- Covers the blade disc of a robot mower from above and at the side. It must keep feet and fingers off the blades, yet let grass in.
- Datum: cutter axis and the foot of the motor cup; depths are downward.
- Cup foot: radius 47, bevelled over its lowest 2 mm, with four M4 threads at radius 37, at 45° to the axes. Cooling fins under it, radius 26 to 43 and 11 deep, need a free flow of air.
- Disc: 186 mm across; bosses at radius 85 rise to depth 20. Blades sweep a 220 mm circle at depth 30.
- The guard moves up and down with the cup. Room at the highest setting: no higher than 5 above the foot within radius 54, at least 4 below it from there to radius 70, and at least 7 below it beyond.
- Casters sweep to radius 121.
- Stones, wet grass, a broken blade of 2.6 g at 40 m/s (2 J).
- 20,000 a year.

The guard hangs out in wet grass and gets hit, so I mould it in PP-GF30, which takes up hardly any water.

Its outer radius is 116.5 mm: 3.5 mm of air to the blade tips inside, and 4.5 to the casters outside. The roof is a shallow cone about 2.7 mm thick that passes 7 mm over the disc's bosses.

The rim ends 4 mm above the blades. From there 80 teeth, 8 mm long and 6.2 wide at the roots, hang to 4 mm below them. The gaps are 2.8 mm at the roots and 4 at the tips. Half as many teeth, with gaps of 11 to 12 mm, would keep a foot out, but a finger under 11 mm, such as a child's, would slip through, and the blades run 6 mm behind the teeth's outer faces. The narrow gaps close the way between the teeth, not the way under them: a finger hooked up behind their tips still meets the blades, 4 mm higher, so the mower must carry a warning to keep hands from under it. Whether a thin finger stays out of the gaps, and enough grass gets in, must be tested. So must whether the teeth stop a broken blade, which flies out at their height.

A closed centre would choke the fins, so it is open to radius 53 except for four lugs, 18 mm wide, that reach in to the screws. A lip on each lug, 2.5 mm high, reaches just past the foot's bevel and centres the guard on the cup.

Everything draws along the axis, so the mould needs no slides.

The model, in CadQuery:

```python
"""Guard. z points up along the cutter's axis; the cup's foot, the brief's datum, is at z = 70."""

import math
import cadquery as cq

WALL = 3  # rim and lugs
PASS = {2.9: 3.3, 3.5: 4, 4: 4.5, 4.2: 4.8}  # holes that screws pass through
CUT_Z = 40
CUP_R = 47
CUP_Z = (70, 134)
GUARD_R, GUARD_SCREW_R, GUARD_TEETH, GUARD_EYE_R, GUARD_LUG = 116.5, 37, 80, 53, 18


def lean(height, angle):
    return abs(height) * math.tan(math.radians(angle))


def turned(*profile):
    """A solid of revolution about Z from its radii and heights."""
    return cq.Workplane("XZ").polyline(profile).close().revolve(360, (0, 0, 0), (0, 1, 0))


def oblong(length, width, corner=0):
    sketch = cq.Sketch().rect(length, width)
    return sketch.vertices().fillet(corner).reset() if corner else sketch


def drafted(length, width, root, tip, draft, corner=0):
    """An oblong from the height root to the height tip, narrowing as it goes."""
    by = lean(tip - root, draft)
    end = oblong(length - 2 * by, width - 2 * by, corner and corner - by)
    return (
        cq.Workplane(origin=(0, 0, root))
        .placeSketch(oblong(length, width, corner), end.moved(cq.Location(cq.Vector(0, 0, tip - root))))
        .loft(ruled=True)
    )


def guard_underside():
    """Radii and heights, from the rim inward."""
    top, r = CUP_Z[0], GUARD_R
    return [(r - WALL, CUT_Z + 4), (r - WALL - 0.2, top - 19.8), (r - 5.4, top - 16.2), (r - 9.6, top - 14.6), (54.8, top - 10.6), (CUP_R + 0.6, top - WALL), (0, top - WALL)]


top, r, rim, lug = CUP_Z[0], GUARD_R, CUT_Z + 4, GUARD_SCREW_R - 6
guard = turned((0, top), (CUP_R + 0.1, top), (CUP_R + 0.2, top + 2.5), (CUP_R + 2.2, top + 2.5), (CUP_R + 2.6, top - 1), (56, top - 8), (r - 9, top - 12), (r - 3.5, top - 14), (r - 0.4, top - 19), (r, rim), *guard_underside())

# open but for four lugs: the disc draws air down the cup and over its fins
lug_body = drafted(30, GUARD_LUG, top - 12, top + 4, 2, corner=3).val()
lugs = cq.Workplane().polarArray(lug + 15, 45, 360, 4).eachpoint(lambda loc: lug_body.moved(loc))
eye = turned((0, top + 3), (GUARD_EYE_R + lean(14, 2), top + 3), (GUARD_EYE_R, top - 11), (0, top - 11))
guard = guard.cut(eye.cut(lugs))

# comb to let grass in; its gaps, 4 mm at the tips, are to keep out thin fingers too
tooth = drafted(2.6, 6.2, rim, rim - 8, 4).val()
teeth = cq.Workplane().polarArray(r - WALL / 2, 0, 360, GUARD_TEETH).eachpoint(lambda loc: tooth.moved(loc))
guard = guard.union(teeth)

screws = (
    cq.Workplane(origin=(0, 0, top - WALL))
    .polarArray(GUARD_SCREW_R, 45, 360, 4)
    .circle(PASS[4] / 2)
    .extrude(WALL)
)
result = guard.cut(screws)
```
